Students bolt arms, cameras and sensors to the top of a small tracked robot, and this part carries them: 150 N, spread over its area, indoors and in dry weather outdoors. Measured from its middle, it rests on two flanges that run lengthwise from 112.5 to 127.5 mm out on each side, 494 mm long, with M3 nuts at 118 mm out and 73 and 228 mm fore and aft, and 3.4 mm through holes in line with them at 103, 133, 168 and 198 mm; the tracks start 130 mm out and must stay reachable from above. It also holds a snap-in rocker switch (28.7 x 22 mm opening for a 2 mm panel, long side lengthwise) 215.5 mm behind the middle and lets cables through; 1,000 are needed a year.

This is a flat panel with many holes, so I laser cut it from 5052 aluminium and anodise it. At 1,000 a year a punching die isn't needed, and every hole comes from the same cut.

The sheet is 494 x 250 x 2 mm. That reaches well over both flanges and stays 5 mm inside each track. It spans 225 mm between the flanges. Openings on the centre line leave 372 mm of metal, so the spread load gives 150 x 225 / 8 / (372 x 2² / 6) = 17 MPa.

For the students' equipment there are 116 holes of 3.5 mm, at 12 mm pitch across and in six rows at each end. The eight fixing screws take eight of them, so 108 stay free. More M3 holes fill the middle. Eight 35 mm slots take straps or ties, and round holes of 15 and 23 mm pass cables. The corners are cut off by 6 mm.

The part in CadQuery (millimetres):

```python
"""Deck."""

import cadquery as cq

SHEET = 2  # thickness
DECK_L, DECK_W, DECK_CORNER = 494, 250, 6
DECK_HOLE = 3.5
GRID_YS = (73, 103, 133, 168, 198, 228)
GRID_XS = (70, 82, 94, 106, 118)
END_SLOT_Y, END_SLOT_L = 237, 136
TIE_SLOT_X, TIE_SLOT_L = 43.5, 35
CABLE_HOLE, BIG_HOLE, BIG_HOLE_YS = 15, 23, (-179, 198)
CUT_OUT_Y = -215.5  # for the main switch
PAIRED_HOLES = [(20, -198), (20, -160), (42, -208), (42, -149), (20, -103), (25, -82), (51, -82),
                (42, 90), (20, 103), (20, 122), (42, 149), (20, 177), (42, 207)]
SINGLE_HOLES = [(0, -82), (0, 135), (0, 217), (-23, 87), (51, 90),
                (-104, -44), (-93, -20), (-104, 2), (-104, 44), (-87, 30), (-58, 30),
                (-33, -45), (-43, -22), (-43, 26), (-23, 2), (-23, 30), (-33, 43),
                (16, -24), (31, -31), (35, 0), (16, 24), (31, 29), (106, -30), (103, 0), (106, 30)]
ROCKER_SWITCH_CUT_L = 28.5  # cut-out length
ROCKER_SWITCH_CUT_W = 22  # cut-out width
CUT_OUT = (ROCKER_SWITCH_CUT_W, ROCKER_SWITCH_CUT_L + 0.2)  # in a panel over 1.5 thick

grid = [(x, y) for y in GRID_YS for x in GRID_XS if (x, y) != (GRID_XS[0], GRID_YS[-1])]
holes = [(s * x, e * y) for x, y in grid for s in (-1, 1) for e in (-1, 1)]
holes += [(s * x, y) for x, y in PAIRED_HOLES for s in (-1, 1)] + SINGLE_HOLES
tie_slots = [(s * TIE_SLOT_X, e * y) for y in GRID_YS[1:3] for s in (-1, 1) for e in (-1, 1)]

cut_out = (
    cq.Workplane("XY")
    .center(0, CUT_OUT_Y)
    .rect(*CUT_OUT)
    .extrude(SHEET)
    .edges("|Z")
    .fillet(0.4)
)
deck = (
    cq.Workplane("XY")
    .box(DECK_W, DECK_L, SHEET, centered=(True, True, False))
    .edges("|Z")
    .chamfer(DECK_CORNER)
    .faces(">Z")
    .workplane(origin=(0, 0, SHEET))
    .pushPoints(holes)
    .hole(DECK_HOLE)
    .pushPoints([(0, -END_SLOT_Y), (0, END_SLOT_Y)])
    .slot2D(END_SLOT_L, DECK_HOLE)
    .cutThruAll()
    .pushPoints(tie_slots)
    .slot2D(TIE_SLOT_L, DECK_HOLE)
    .cutThruAll()
    .pushPoints([(0, -GRID_YS[1]), (0, GRID_YS[1])])
    .hole(CABLE_HOLE)
    .pushPoints([(0, y) for y in BIG_HOLE_YS])
    .hole(BIG_HOLE)
    .cut(cut_out)
)

result = deck
```
